Body of a small lunar rover; everything mounts on it. Datum: centre at axle height, x along, z up, mm.
- Drives: axes x±200, z0, on outer faces y±165; 38 pilot, four M4 on 32 square, countersunk M3 23.5 either side. Each brings 7 Nm.
- Deck frame on z22: M3×20 from below into threads from z29, at (±74,±157.5), (±112,±157.5), (±228.5,±110); 3 mm dowels (±228.5,102).
- M3 seats at z−13.5: 80×46 patterns round (±82,−115), (82,115); 46×80 round (±99,0); singles (−121,115), (−63,115), (±20,±89).
- End faces x±236, as (y,z). Both: 10 mm lens (0,−9), M2 (±9.5,−9), M10×1 (36,−11). −x: M3 (−12,6), (12,6), (48,6), dowels (−22,6), (62,6). +x: M10×1 (−36,−11), M3 (±56,5), (±56,15), dowels (±56,10).
- Sides, x0: 12 mm port, four M1.6 on 27 square. +y side: flatted M16 switch x−44, M20 vent x44.
- Two a year.

Four drive bores, two ends and a deck must line up, so I mill the body in one piece from 6061-T6 plate, 472 × 330 × 45 mm. At two a year, machining time costs less than any tool.

The walls are thick only where something mounts. The side walls are 2.5 mm, but 6 mm at the drives and 5 mm at the ports. The middle of each end wall is 5 mm, for its threads. At a 7 Nm stall each M4, 22.6 mm from the axis, takes 7 / (4 × 0.0226) = 77 N.

The floor is 1.5 mm, with two cross ribs 3 mm thick and 16.5 mm high. Studs 7 mm in diameter stand 8 mm above it, so the M3 core holes end before the floor.

The deck screws sit in deep counterbores with 9 mm of boss above the heads. A 20 mm screw then crosses the 7 mm frame and enters the deck by 4 mm. Inside corners have 6.5 mm radii for a stout cutter. White paint lets the walls radiate heat.

The part in build123d (millimetres):

```python
"""Tray."""

from build123d import *

WHEELBASE = 400
LEAD_IN = 0.4                     # chamfer of bores and spigots
PITCH = {1.6: 0.35, 2: 0.4, 2.5: 0.45, 3: 0.5, 4: 0.7}
CLEAR = {1.6: 1.8, 2: 2.4, 2.5: 2.9, 3: 3.4, 4: 4.5}
SINK = {d: 2.24 * d for d in PITCH}
DOWEL_PRESS_D = 2.98
WALL_BORE = 38
BOLT_SQUARE = 32
PAD_T = 6                         # the side wall at a drive
MOUNT_W, MOUNT_SCREW_XS = 53, (-23.5, 23.5)       # two screws of its own keep the motor in the wall while the drive's four M4 are out
END_X, WALL_Y, TRAY_R = 236, 165, 8
TRAY_BOTTOM, TRAY_TOP = -23, 22
PORT_D, PORT_SQUARE = 12, 27
PORT_SCREW_BORE, PORT_SCREW_SEAT = 3.3, 2.2       # the four holes round a port are wide enough for its black screws
WALL_T, END_T, FLOOR_T, POCKET_R = 2.5, 5, 1.5, 6.5
FLOOR_Z = TRAY_BOTTOM + FLOOR_T
RIB_X, RIB_T, RIB_TOP = 140, 3, -5
STUD_D, STUD_TOP, STUD_THREAD = 7, -13.5, 6.5
PORT_PAD_T = 5
SCREW_INSET, DECK_SCREW_SEAT, DECK_SCREW_BORE, DOWEL_DEPTH = 7.5, 13, 6, 6.5
SIDE_SCREW_XS, END_SCREW_Y, END_DOWEL_Y = (74, 112), 110, 102
DECK_SCREWS = ([(s * x, t * (WALL_Y - SCREW_INSET)) for x in SIDE_SCREW_XS for s in (-1, 1) for t in (-1, 1)]
               + [(s * (END_X - SCREW_INSET), t * END_SCREW_Y) for s in (-1, 1) for t in (-1, 1)])
DECK_DOWELS = [(s * (END_X - SCREW_INSET), END_DOWEL_Y) for s in (-1, 1)]       # both on the far side, so that the deck fits one way only
CAMERA_Z = -9
LENS_HOLE_D = 10.2
CAMERA_SCREW_Y = 9.5
PANEL = {"Stop socket": [(1, -36, -11)], "Payload socket": [(-1, 36, -11), (1, 36, -11)]}
PANEL_D = 10
SWITCH_X = -44
VENT_X = 44
PANEL_PLAY = 0.2
SWITCH_D = 16
SWITCH_FLAT = 7
VENT_D = 20
BRACKET_SCREWS, BRACKET_DOWELS = [(y, 6) for y in (-12, 12, 48)], [(y, 6) for y in (-22, 62)]       # (y, z)
PORTAL_T = 10
PORTAL_Y = 61
PORTAL_FOOT = 20
PORTAL_SCREWS = [(s * (PORTAL_Y - PORTAL_T / 2), z) for s in (-1, 1) for z in (5, 15)]
PORTAL_DOWELS = [(s * (PORTAL_Y - PORTAL_T / 2), PORTAL_FOOT / 2) for s in (-1, 1)]
BATTERY_SCREWS = [(x, y) for x in (-20, 20) for y in (-89, 89)]
BOARD_HOLES = [(x, y) for x in (-40, 40) for y in (-23, 23)]
BOARD_PLACES = {"power": (-82, -115, 0), "charger": (82, -115, 0), "computer": (82, 115, 0), "driver A": (-99, 0, 90), "driver B": (99, 0, -90)}
RADIO_AT = (-92, 115)
RADIO_SCREW_X = 29
DOWN = (Align.CENTER, Align.CENTER, Align.MAX)


def drilled(d, depth):
    Cylinder(d / 2, depth, align=DOWN, mode=Mode.SUBTRACT)


def bored(d, depth):
    """A fitted hole with its lead-in."""
    drilled(d, depth)
    Cone(d / 2, d / 2 + LEAD_IN, LEAD_IN, align=DOWN, mode=Mode.SUBTRACT)


def tapped(d, depth):
    """A blind thread, with its core hole 1.5 pitches deeper."""
    drilled(d, depth)
    drilled(d - PITCH[d], depth + 1.5 * PITCH[d])


def sunk(d, depth):
    """A clearance hole, countersunk for ISO 10642."""
    drilled(CLEAR[d], depth)
    Cone(d / 2, SINK[d] / 2, (SINK[d] - d) / 2, align=DOWN, mode=Mode.SUBTRACT)


def facing(z_dir, *points):
    """Places for holes or screws whose mouths look along z_dir."""
    return [Plane(point, z_dir=z_dir).location for point in points]


def on_board(name, x, y):
    """A point of a board, in the tray."""
    at_x, at_y, angle = BOARD_PLACES[name]
    point = Vector(x, y).rotate(Axis.Z, angle)
    return round(at_x + point.X, 3), round(at_y + point.Y, 3)


BOARD_SCREWS = [on_board(name, *hole) for name in BOARD_PLACES for hole in BOARD_HOLES]
RADIO_SCREWS = [(RADIO_AT[0] + s * RADIO_SCREW_X, RADIO_AT[1]) for s in (-1, 1)]
STUDS = BOARD_SCREWS + RADIO_SCREWS + BATTERY_SCREWS
FITTING_SCREWS = [(-1, *at) for at in BRACKET_SCREWS] + [(1, *at) for at in PORTAL_SCREWS]
FITTING_DOWELS = [(-1, *at) for at in BRACKET_DOWELS] + [(1, *at) for at in PORTAL_DOWELS]


def on_ends(places, out=0):
    """The places (end, y, z) on the outside of the end walls, or so far out from it."""
    return [facing((end, 0, 0), (end * (END_X + out), y, z))[0] for end, y, z in places]


def inner_wall():
    """A quarter of the wall's inside, from the port to the middle of the end: pads and bosses rise from it on ramps, those of the bosses at 45 degrees."""
    side, end, boss = WALL_Y - WALL_T, END_X - WALL_T, SCREW_INSET + 4.5 - WALL_T
    port, drive = PORT_SQUARE / 2 + 7, WHEELBASE / 2 - MOUNT_W / 2 - 3
    points = [(port, WALL_Y - PORT_PAD_T), (port + 6, side)]
    for x in SIDE_SCREW_XS:
        points += [(x - 3 - boss, side), (x - 3, side - boss), (x + 3, side - boss), (x + 3 + boss, side)]
    points += [(drive - 6, side), (drive, WALL_Y - PAD_T), (end, WALL_Y - PAD_T)]
    return points + [(end, END_SCREW_Y + 3 + boss), (end - boss, END_SCREW_Y + 3), (end - boss, END_DOWEL_Y - 3), (END_X - END_T, END_DOWEL_Y - 3 - boss + END_T - WALL_T)]


def room(*halves):
    """Pockets with round corners, each from its half on the +y side."""
    with BuildSketch() as pockets:
        for half in halves:
            Polygon(*[(x, -y) for x, y in half], *half[::-1], align=None)
        fillet(pockets.vertices(), POCKET_R)
    return pockets.sketch


def tray_rooms():
    """The inside above the ribs, and the three bays between them."""
    quarter = inner_wall()
    wall = [(-x, y) for x, y in quarter[::-1]] + quarter
    side, near, far = WALL_Y - WALL_T, RIB_X - RIB_T / 2, RIB_X + RIB_T / 2
    bays = ([p for p in wall if p[0] < -far] + [(-far, side)], [(-near, side)] + [p for p in wall if abs(p[0]) < near] + [(near, side)],
            [(far, side)] + [p for p in wall if p[0] > far])
    return room(wall), room(*bays)


def switch_section(play=0):
    """The key switch's barrel or, with play, its hole."""
    with BuildSketch() as section:
        Circle((SWITCH_D + play) / 2)
        with Locations((0, SWITCH_FLAT + play / 2)):
            Rectangle(SWITCH_D, SWITCH_D, align=(Align.CENTER, Align.MIN), mode=Mode.SUBTRACT)
        fillet(section.vertices().group_by(Axis.Y)[-1], 2.2)
    return section.sketch


def on_far_wall(x):
    """A place on the outside of the far wall, with y up."""
    return Plane((x, WALL_Y, 0), x_dir=(-1, 0, 0), z_dir=(0, 1, 0)).location


inside, bays = tray_rooms()
with BuildPart() as tray:
    with BuildSketch(Plane.XY.offset(TRAY_BOTTOM)):
        RectangleRounded(2 * END_X, 2 * WALL_Y, TRAY_R)
    extrude(amount=TRAY_TOP - TRAY_BOTTOM)
    extrude(Pos(0, 0, RIB_TOP) * inside, TRAY_TOP - RIB_TOP, mode=Mode.SUBTRACT)
    extrude(Pos(0, 0, FLOOR_Z) * bays, RIB_TOP - FLOOR_Z, mode=Mode.SUBTRACT)
    with Locations(*[(x, y, STUD_TOP) for x, y in STUDS]):
        Cylinder(STUD_D / 2, STUD_TOP - FLOOR_Z, align=DOWN)
        tapped(3, STUD_THREAD)
    with Locations(*facing((0, 0, -1), *[(x, y, TRAY_BOTTOM) for x, y in DECK_SCREWS])):
        drilled(DECK_SCREW_BORE, DECK_SCREW_SEAT - TRAY_BOTTOM)
        drilled(CLEAR[3], TRAY_TOP - TRAY_BOTTOM)
    with Locations(*[(x, y, TRAY_TOP) for x, y in DECK_DOWELS]):
        drilled(DOWEL_PRESS_D, DOWEL_DEPTH)
    for s in (-1, 1):
        for x in (-WHEELBASE / 2, WHEELBASE / 2):
            with Locations(*facing((0, s, 0), (x, s * WALL_Y, 0))):
                bored(WALL_BORE, PAD_T)
                with GridLocations(BOLT_SQUARE, BOLT_SQUARE, 2, 2):
                    drilled(CLEAR[4], PAD_T)
            with Locations(*facing((0, s, 0), *[(x + aside, s * WALL_Y, 0) for aside in MOUNT_SCREW_XS])):
                sunk(3, PAD_T)
        with Locations(*facing((0, s, 0), (0, s * WALL_Y, 0))):
            drilled(PORT_D, PORT_PAD_T)
            with GridLocations(PORT_SQUARE, PORT_SQUARE, 2, 2):
                drilled(PORT_SCREW_BORE, PORT_SCREW_SEAT)
                drilled(CLEAR[1.6], PORT_PAD_T)
        with Locations(*facing((s, 0, 0), (s * END_X, 0, CAMERA_Z))):
            drilled(LENS_HOLE_D, END_T)
        with Locations(*facing((s, 0, 0), *[(s * END_X, y, CAMERA_Z) for y in (-CAMERA_SCREW_Y, CAMERA_SCREW_Y)])):
            sunk(2, END_T)
    for d, places in ((3, FITTING_SCREWS), (DOWEL_PRESS_D, FITTING_DOWELS), *[(PANEL_D, places) for places in PANEL.values()]):
        with Locations(*on_ends(places)):
            drilled(d, END_T)
    extrude(on_far_wall(SWITCH_X) * switch_section(PANEL_PLAY), WALL_T, dir=(0, -1, 0), mode=Mode.SUBTRACT)
    with Locations(on_far_wall(VENT_X)):
        drilled(VENT_D + PANEL_PLAY, WALL_T)

result = tray.part
```
